This 750 mm body carries a linear axis in a dusty hall and must be light; 500 a year. Fourteen M6 screws enter it 10 mm from a flat frame, on a centred 108 x 100 mm grid, with two 5 mm dowels 500 mm apart on one screw row. From its underside and middle plane, it takes two 15 x 630 mm rails (M4 every 60 mm) 12 mm up and 40 mm out, centred 30 mm towards the drive end and loaded 0.77 kN down, 0.18 kN up; side covers (M3 every 170 mm) against faces 67.5 mm out, 43 to 52 mm up; sensors 70 mm out and 37 mm up, adjustable lengthwise on M3 nuts; end plates on M4 screws 63 mm out, 8 and 47.5 mm up; and a sliding tensioner whose 49.2 x 4.2 mm foot lies 4 mm up under a 44 mm wide body.

Nearly every seat runs lengthwise, and the frame supports the body from below, so I extrude a thin U section in 6063 aluminium. The T-slots for the sensor nuts and the ribs over the tensioner's foot then come straight from the die. The section is about 1,810 mm²; over 750 mm that is 3.7 kg, against over 10 kg in steel.

The floor is 10 mm thick at the M6 threads and 12 mm under the rails, but only 3.5 mm in the tensioner's channel. The ribs reach 2.5 mm inward and leave the foot 0.3 mm of height to slide.

Underside, ends and both rail seats are milled, because the rails need truer faces than an extrusion gives. Only one rail has a shoulder, 2 mm high. Beside the other it is cut back 0.5 mm, so that rail can be set parallel to the first. A relief 50 mm wide and 0.5 mm deep makes the body stand on its two outer strips.

CAD program (build123d, mm):

```python
"""Base. Y counts from the rails' middle, 30 mm from the body's own middle towards the drive end, which is at +Y."""

import math
from dataclasses import dataclass
from build123d import *

UP = (0, 0, 1)
LEFT = (-1, 0, 0)
RIGHT = (1, 0, 0)
FRONT = (0, -1, 0)
REAR = (0, 1, 0)
HANGS = (Align.CENTER, Align.CENTER, Align.MAX)
PITCH = {3: 0.5, 4: 0.7, 5: 0.8, 6: 1}


@dataclass
class Holes:
    """Like holes in the face that looks along `way`. A blind thread's core goes three pitches deeper, or on as a passage."""
    way: tuple
    at: list
    d: float
    depth: float
    kind: str = "drill"  # or tap, ream
    blind: bool = False
    bore: tuple = (0, 0)  # counterbore: diameter, depth
    sink: float = 0
    passage: float = 0  # depth from the face


def pm(half, middle=0):
    return [middle - half, middle + half]


def row(count, step, middle=0):
    return [middle + (k - (count - 1) / 2) * step for k in range(count)]


def grid(*axes):
    xs, ys, zs = (a if isinstance(a, list) else [a] for a in axes)
    return [(x, y, z) for x in xs for y in ys for z in zs]


HALF = 70
FRONT_Y = -405
REAR_Y = 345
BASE_L, BASE_Y = REAR_Y - FRONT_Y, (REAR_Y + FRONT_Y) / 2
RELIEF_X, RELIEF_Z = 25, 0.5
FLOOR_Z, WALL, WALL_X, WALL_TOP, REBATE_Z, SKIN = 10, 4.5, 59, 52, 43, 2.5
CHANNEL_X, CHANNEL_Z, RIB_X, RIB_Z = 25, 4, 22.5, (8.5, 14)  # undercut ribs for the tensioner
RAIL_X = 40
RAIL_W = 15
RAIL_PLAY = 0.5
SEAT_Z = 12
SENSOR_Z = 37
SLOT_MOUTH, SLOT_LIP, SLOT_W, SLOT_DEPTH = 3.4, 1.5, 5.8, 5.7  # T-slot for M3 nuts
CORNER_XS, CORNER_ZS, SKIN_Z = pm(63), [8, 47.5], (REBATE_Z + WALL_TOP) / 2
RAIL_HOLES = Holes(UP, grid(0, row(11, 60), RAIL_W), 4.5, RAIL_W, bore=(7.5, 5.3))
SIDE_COVER_HOLES = Holes(RIGHT, grid(HALF, row(5, 170), SKIN_Z), 3.4, SKIN, sink=6.8)
SKIN_YS = [y + BASE_Y for _, y, _ in SIDE_COVER_HOLES.at]
BASE_HOLES = [Holes(UP, grid(pm(RAIL_X), [y for _, y, _ in RAIL_HOLES.at], SEAT_Z), 4, SEAT_Z, "tap"),  # rail bed 15
              Holes(UP, grid(pm(54), row(7, 100, BASE_Y), FLOOR_Z), 6, FLOOR_Z, "tap"),  # for the machine frame
              Holes(UP, grid(54, pm(250, BASE_Y), FLOOR_Z), 5, FLOOR_Z, "ream"),
              Holes(FRONT, grid(CORNER_XS, FRONT_Y, CORNER_ZS), 4, 14, "tap", True),
              Holes(REAR, grid(CORNER_XS, REAR_Y, CORNER_ZS), 4, 14, "tap", True),
              Holes(LEFT, grid(SKIN - HALF, SKIN_YS, SKIN_Z), 3, HALF - SKIN - WALL_X, "tap"),
              Holes(RIGHT, grid(HALF - SKIN, SKIN_YS, SKIN_Z), 3, HALF - SKIN - WALL_X, "tap")]


def drill(*groups):
    for h in groups:
        with Locations(*[Plane(p, z_dir=h.way) for p in h.at]):
            Cylinder(h.d / 2, h.depth, align=HANGS, mode=Mode.SUBTRACT)
            if h.blind:
                core, more = {"tap": (h.d - PITCH.get(h.d, 0), 3 * PITCH.get(h.d, 0)), "ream": (h.d - 0.2, 1), "drill": (h.d, 0)}[h.kind]
                deep = h.passage or h.depth + more
                Cylinder(core / 2, deep, align=HANGS, mode=Mode.SUBTRACT)
                with Locations((0, 0, -deep)):
                    Cone(0, core / 2, 0.3 * core, align=HANGS, mode=Mode.SUBTRACT)
            if h.bore[0]:
                Cylinder(h.bore[0] / 2, h.bore[1], align=HANGS, mode=Mode.SUBTRACT)
            if h.sink:
                Cone(h.d / 2, h.sink - h.d / 2, h.sink - h.d, mode=Mode.SUBTRACT)


def block(xs, ys, zs, mode=Mode.ADD):
    with Locations((sum(xs) / 2, sum(ys) / 2, sum(zs) / 2)):
        Box(*(abs(b - a) for a, b in (xs, ys, zs)), mode=mode)


def panel(us, vs, radius=0, mode=Mode.ADD):
    size = abs(us[1] - us[0]), abs(vs[1] - vs[0])
    with Locations((sum(us) / 2, sum(vs) / 2)):
        RectangleRounded(*size, radius, mode=mode) if radius else Rectangle(*size, mode=mode)


def corners(sketch, *points):
    return [v for v in sketch.vertices() if any(math.dist((abs(v.X), v.Y), p) < 0.01 for p in points)]


def base_section(stock=0.0):
    """The extrusion, with stock on the underside, the rail seats and their shoulders."""
    shoulder, seat = RAIL_X - RAIL_W / 2 + stock, SEAT_Z + stock
    hollow = [(WALL_X, 34), (HALF - WALL, 28), (HALF - WALL, FLOOR_Z + 6), (WALL_X, FLOOR_Z)]
    with BuildSketch() as section:
        Polygon((0, RELIEF_Z), (RELIEF_X, RELIEF_Z), (RELIEF_X + RELIEF_Z + stock, -stock), (HALF - 1 - stock, -stock), (HALF, 1),
                (HALF, REBATE_Z), (HALF - SKIN, REBATE_Z), (HALF - SKIN, WALL_TOP), (WALL_X, WALL_TOP), *hollow,
                (RAIL_X + 8, FLOOR_Z), (RAIL_X + 8, seat), (shoulder, seat), (shoulder, RIB_Z[1]), (RIB_X, RIB_Z[1]),
                (RIB_X, RIB_Z[0]), (CHANNEL_X, RIB_Z[0]), (CHANNEL_X, CHANNEL_Z), (0, CHANNEL_Z), align=None)
        fillet(corners(section, *hollow), 2)
        fillet(corners(section, (WALL_X, WALL_TOP), (RIB_X, RIB_Z[1])), 1)
        panel((HALF - SLOT_LIP, HALF), pm(SLOT_MOUTH / 2, SENSOR_Z), mode=Mode.SUBTRACT)
        panel((HALF - SLOT_DEPTH, HALF - SLOT_LIP), pm(SLOT_W / 2, SENSOR_Z), 0.4, Mode.SUBTRACT)
        mirror(about=Plane.YZ)
    return section.sketch


with BuildPart() as base:
    with BuildSketch(Plane.XZ.offset(-REAR_Y)):
        add(base_section())
    extrude(amount=BASE_L)
    block((RAIL_X - RAIL_W / 2 - RAIL_PLAY, RAIL_X), (FRONT_Y, REAR_Y), (SEAT_Z, RIB_Z[1]), Mode.SUBTRACT)  # only the left rail has a shoulder
    drill(*BASE_HOLES)

result = base.part
```
